This sleeve is the sliding air seal between a pipette's cylinder and its polished 4 mm piston, which makes 125,000 transfers a year with strokes of up to 45 mm. It works in a chamber 10.4 mm across: in the floor is a 90° cone, 8.4 mm wide at its mouth, which holds a 5 x 1.5 O-ring round the sleeve, and from above a ring with a 4.3 mm bore presses the sleeve down with 26 N. The ring should be squeezed to about 1.23 mm, the sleeve must keep sealing as it wears, and the piston enters from above at assembly. Only room air and vapour reach it; 3,000 a year.

Wear is the main question, so the sealing edge has to be thin enough for the O-ring to press it inwards. The material is HDPE, which bends easily and slides well on polished steel.

A lip 1.7 mm long and about 0.5 mm thick hangs inside the ring. Its outside is 5 mm, to suit the ring, with a small lead-in. Its bore narrows from 4.06 to 3.92 mm, so only the free end grips the piston, by 0.08 mm.

Above it a rim, 9.4 mm across and 1 mm thick, covers the ring and takes the 26 N. With the ring squeezed, the rim stays 0.4 mm above the chamber's floor, and so can move down as the lip wears. A funnel from 5.1 mm guides the piston in. The sleeve is turned from rod, bored while there is still solid stock round the lip; the thin outside is cut last.

CAD program (OpenSCAD, mm):

```openscad
// Seal sleeve. Its origin is the rim's underside.

$fn = 96;

// the lip narrows, and grips the piston with its free end
seal_d = 5;
seal_root = 4.06;
seal_bore = 3.92;
seal_l = 1.7;
seal_lead = 0.3;
seal_rim = 9.4;
seal_t = 1;
seal_mouth = 5.1;

function lean(depth, angle) = depth * tan(angle);

module seal() {
    rotate_extrude()
        polygon([
            [seal_bore / 2, -seal_l],
            [seal_d / 2 - lean(seal_lead, 15), -seal_l],
            [seal_d / 2, seal_lead - seal_l],
            [seal_d / 2, 0],
            [seal_rim / 2, 0],
            [seal_rim / 2, seal_t],
            [seal_mouth / 2, seal_t],
            [seal_root / 2, 0]
        ]);
}

seal();
```
